We need 90 fixed pivot pins a year, 18 for each robot, to carry the free side of its servo joints. Heights are from the servo's face, which is glass-filled nylon with a long-term limit of about 30 MPa. In that face is a seat 6 mm across and 1.4 mm deep, with an M3 thread 6.3 mm deep below it. A ball bearing with a 10 mm bore turns on the pin between 0.5 and 3.5 mm, and must be free to float along it. Beyond it, from 4.0 to 6.5 mm, a bracket's arm with a 10.2 mm bore swings round the same axis. The pin is put in last, through arm and bearing. In a stumble the bearing presses on it sideways with 280 N.

The nylon face sets the limits. If the pin bore on the small seat it would crush it, so it stands on the face itself, on a ring of 41 mm² round the seat. The pilot below is 1.3 mm long, 0.1 short of the bottom, so it takes none of the clamping. It centres the pin and backs it up sideways.

One M3 screw through a 3.2 mm bore clamps it. At 0.3 N m it pulls about 500 N, or 12 MPa on the ring. Friction, taken at 0.2, holds only 100 N of the 280 N sideways. The pilot's straight 1.1 mm passes the other 180 N to the seat's wall, at 180 / (5.98 × 1.1) = 27 MPa, which is close under the nylon's limit. The 280 N acts 2 mm up and the pilot is held 0.55 mm below the face, which together adds or takes 10 MPa at the ring's edges. The worst edge sees 22 MPa, and the other stays pressed at about 2, so the joint doesn't open.

The pin is 9.98 mm, a sliding fit for the bearing. It ends at 3.8 mm, 0.2 short of the moving arm. From there a 7.4 mm neck passes through the arm with 1.4 mm all round and ends at 6 mm under the screw's head. It's aluminium 6061, with pilot, shoulder and pin turned in one chucking to keep them in line.

The part in build123d (millimetres):

```python
"""Idler cap."""

from build123d import *

NOSE_Z = 19.5
PILOT_OUT = 25.5
CAP_SEAT_D = 6
CAP_IN = 18.1
BEARING_BORE = 10
CAP_D, CAP_OUT, CAP_PLAY, CAP_BORE = 7.4, PILOT_OUT, 0.02, 3.2
PIN_D, PIN_L, CAP_PILOT_L, CAP_PILOT_EDGE = BEARING_BORE - CAP_PLAY, 3.8, NOSE_Z - CAP_IN - 0.1, 0.2
EDGE = 0.3  # lead-in on turned pieces
UP, DOWN = (Align.CENTER, Align.CENTER, Align.MIN), (Align.CENTER, Align.CENTER, Align.MAX)

with BuildPart() as cap:
    Cylinder(PIN_D / 2, PIN_L, align=UP)
    chamfer(cap.edges().filter_by(GeomType.CIRCLE), EDGE)
    Cylinder(CAP_D / 2, CAP_OUT - NOSE_Z, align=UP)
    chamfer(cap.edges().group_by(Axis.Z)[-1], EDGE)
    Cylinder((CAP_SEAT_D - CAP_PLAY) / 2, CAP_PILOT_L, align=DOWN)
    chamfer(cap.edges().group_by(Axis.Z)[0], CAP_PILOT_EDGE)
    Hole(CAP_BORE / 2)

result = cap.part
```
